A drone's nose has a camera port underneath. This part closes it flush when no camera flies. Positions in mm: x aft from the nose, y from the centre plane, z up from the ground.

- Nose skin below its widest line, a superellipse at x 30 / 70 / 140: half width 33 / 49 / 62, bottom z 46 / 36 / 29, widest at z 83 / 93 / 102, exponent 2.2 / 2.7 / 3.2.
- Opening: x 53.8 to 134.2. At z 20 its sides are at y ±47.2 in front and ±60.2 behind, and they close in at 35° from vertical going up. Ends swept 4°, corners R11.
- A ledge, 3 wide, lies 5.15 inside the skin's outer face.
- Two Ø8 bosses with M3 threads face down at x 61, z 43 and x 127, z 35.5, each above a Ø10.6 clearance.
- Air load 3 N; sun and rain. Crews remove it often. 50 a year.

The outer face has to continue a doubly curved nose, and only 50 are needed a year, so I print it in PA12 powder without a mould.

The edge follows the opening's 35° flare with a 0.4 mm gap all round, so the flare guides the cover in as it is pushed up. Its rim is 5 mm thick and stops 0.15 mm short of the ledge. In the middle a 54 x 44 pocket thins it to 2 mm, ample for 3 N of air load and lighter.

Two M3 screws hold it, one at each end. Round each is a Ø10 seat that meets the boss, with 2 mm of nylon under the head. A Ø6.2 counterbore sinks the heads below the skin, so nothing stands out in the air, and a crew needs one key to take it off.

The model, in CadQuery:

```python
"""Port cover. Flush in the nose. It stays off when a camera flies, which then looks down through the port."""

import math
import cadquery as cq

CLEAR = {2: 2.4, 3: 3.4, 4: 4.5, 5: 5.5}  # clearance holes by thread
INSERT_BOSS = 8
POD = ((0, 5, 67, 77, 72, 2, 2), (3, 11, 62, 85, 73, 2, 2), (10, 19, 56, 98, 76, 2, 2), (30, 33, 46, 121, 83, 2.2, 2.1),
       (70, 49, 36, 151, 93, 2.7, 2.5), (140, 62, 29, 175, 102, 3.2, 2.7), (240, 71, 25, 190, 108, 3.7, 3),
       (330, 75, 24, 195, 110, 4.3, 3), (420, 76, 24, 196, 110, 4.6, 3.1), (520, 76, 24, 196, 110, 4.8, 3.1),
       (610, 74, 24, 194, 109, 4.3, 3.1), (670, 68, 28, 189, 109, 3.6, 3.1), (730, 59, 39, 181, 110, 3, 2.8),
       (800, 41, 68, 163, 116, 2.6, 2.5), (898, 15, 108, 138, 123, 2, 2))
POD_WALL = 5
POD_ROOM = (24, 880)  # ends of the hollow
SEAM = 0.4
PORT, PORT_Z, PORT_DRAFT = ((54, 47), (134, 60)), (20, 65), 35  # the covered camera port: x and half width of its ends, below the belly
PORT_R, PORT_END_DRAFT = 11, 4
PORT_POCKET = (54, 44)
PORT_SCREWS, PORT_GRIP = ((61, 43), (127, 35.5)), 2  # x and seat of each
TONGUE_T = 2
PROBE_Z = 72
SIDES = (-1, 1)  # left, right


def post(d, z0, z1, x=0):
    return cq.Workplane("XY", origin=(x, 0, z0)).circle(d / 2).extrude(z1 - z0)


def running(steps):
    """The running total of the steps, from 0."""
    run = [0]
    for step in steps:
        run.append(run[-1] + step)
    return run


def rank(values, limit):
    """How many of the rising values are within the limit."""
    return sum(value <= limit for value in values)


def faired(rows, count=600):
    """Rows at even steps, on curves that pass through the given ones without overshoot."""
    steps = [math.hypot(b[0] - a[0], max(abs(v - u) for u, v in zip(a[1:4], b[1:4]))) for a, b in zip(rows, rows[1:])]
    rates = [[(v - u) / h for u, v in zip(a, b)] for a, b, h in zip(rows, rows[1:], steps)]
    inner = [[2 * p * q / (p + q) if p * q > 0 else 0 for p, q in zip(a, b)] for a, b in zip(rates, rates[1:])]
    slopes, run, out = [rates[0], *inner, rates[-1]], running(steps), []
    for i in range(count + 1):
        s = run[-1] * i / count
        k = min(rank(run, s), len(steps)) - 1
        t, h = (s - run[k]) / steps[k], steps[k]
        out.append([(1 + 2 * t) * (1 - t) ** 2 * a + t * (1 - t) ** 2 * h * p + t * t * (3 - 2 * t) * b + t * t * (t - 1) * h * q
                    for a, b, p, q in zip(rows[k], rows[k + 1], slopes[k], slopes[k + 1])])
    return out


def hoop(table, x, wall=0):
    """The outline of a lofted body at x, a wall's thickness inside its skin."""
    k = min(max(rank([r[0] for r in table], x), 1), len(table) - 1)
    rate = [(v - u) / (table[k][0] - table[k - 1][0]) for u, v in zip(table[k - 1], table[k])]
    row = [u + r * (x - table[k - 1][0]) for u, r in zip(table[k - 1], rate)]
    wide, bottom, top = (row[i] + way * wall * math.hypot(1, rate[i]) for i, way in ((1, -1), (2, 1), (3, -1)))
    bottom += 6 * wall * max(0, 2 - row[5])  # a sharp keel is solid at its edge
    fine = []
    for i in range(801):
        high, power = (bottom, 2 / row[5]) if i < 400 else (top, 2 / row[6])
        turn = math.pi * i / 800
        fine.append(cq.Vector(x, wide * round(math.sin(turn), 9) ** power, row[4] + (high - row[4]) * abs(round(math.cos(turn), 9)) ** power))
    run = running((b - a).Length for a, b in zip(fine, fine[1:]))
    spots = [(rank(run, run[-1] * i / 16) - 1, run[-1] * i / 16) for i in range(1, 16)]
    points = [fine[0], *(fine[i] + (fine[i + 1] - fine[i]) * ((s - run[i]) / (run[i + 1] - run[i])) for i, s in spots), fine[-1]]
    side = cq.Edge.makeSpline(points, tangents=[cq.Vector(0, way * run[-1] / 16, 0) for way in (1, -1)],
                              parameters=list(range(17)), scale=False)
    return cq.Wire.assembleEdges([side, side.mirror("XZ")])


def body(rows, wall=0, ends=None):
    """A smooth solid through rows, or the room inside its wall; the sections crowd toward a blunt nose."""
    table = faired(rows)
    first, last = ends or (rows[0][0], rows[-1][0])
    places = [first, *(r[0] for r in table[1:-1] if first < r[0] < last), last]
    hoops = [hoop(table, places[round((len(places) - 1) * (i / 30) ** 1.5)], wall) for i in range(31)]
    return cq.Workplane(obj=cq.Solid.makeLoft(hoops))


def port_prism(grow):
    rims, sweep_back = [], math.tan(math.radians(PORT_END_DRAFT))
    for z in PORT_Z:
        lean = (z - PORT_Z[0]) * math.tan(math.radians(PORT_DRAFT))
        (front, narrow), (rear, broad) = ((x + end * grow, half + grow - lean) for end, (x, half) in zip(SIDES, PORT))
        corners = both_sides((front + narrow * sweep_back, narrow), (rear - broad * sweep_back, broad))
        points = [(front, 0), *corners[:2], (rear, 0), *corners[2:]]
        outline = cq.Wire.makePolygon([cq.Vector(x, y, z) for x, y in points], close=True)
        rims.append(outline.fillet2D(PORT_R + grow, [corner for corner in outline.Vertices() if abs(corner.Y) > 1]))
    return cq.Workplane(obj=cq.Solid.makeLoft(rims, True))


def both_sides(*corners):
    """A symmetric outline from the corners of its right side, nose to tail."""
    return [*((x, -y) for x, y in corners), *corners[::-1]]


pocket = (
    cq.Workplane("XY", origin=((PORT[0][0] + PORT[1][0]) / 2, 0, 0))
    .rect(*PORT_POCKET)
    .extrude(PROBE_Z)
)

cover = (
    body(POD)
    .intersect(port_prism(-SEAM / 2))
    .cut(body(POD, POD_WALL, POD_ROOM))
    .cut(body(POD, TONGUE_T, POD_ROOM).intersect(pocket))
)
for x, seat in PORT_SCREWS:
    cover = (
        cover.union(post(INSERT_BOSS + 2, seat - PORT_GRIP, seat, x))
        .cut(post(INSERT_BOSS + 2, seat, 250, x))
        .cut(post(6.2, 0, seat - PORT_GRIP, x))
        .cut(post(CLEAR[3], 0, 250, x))
    )

result = cover
```
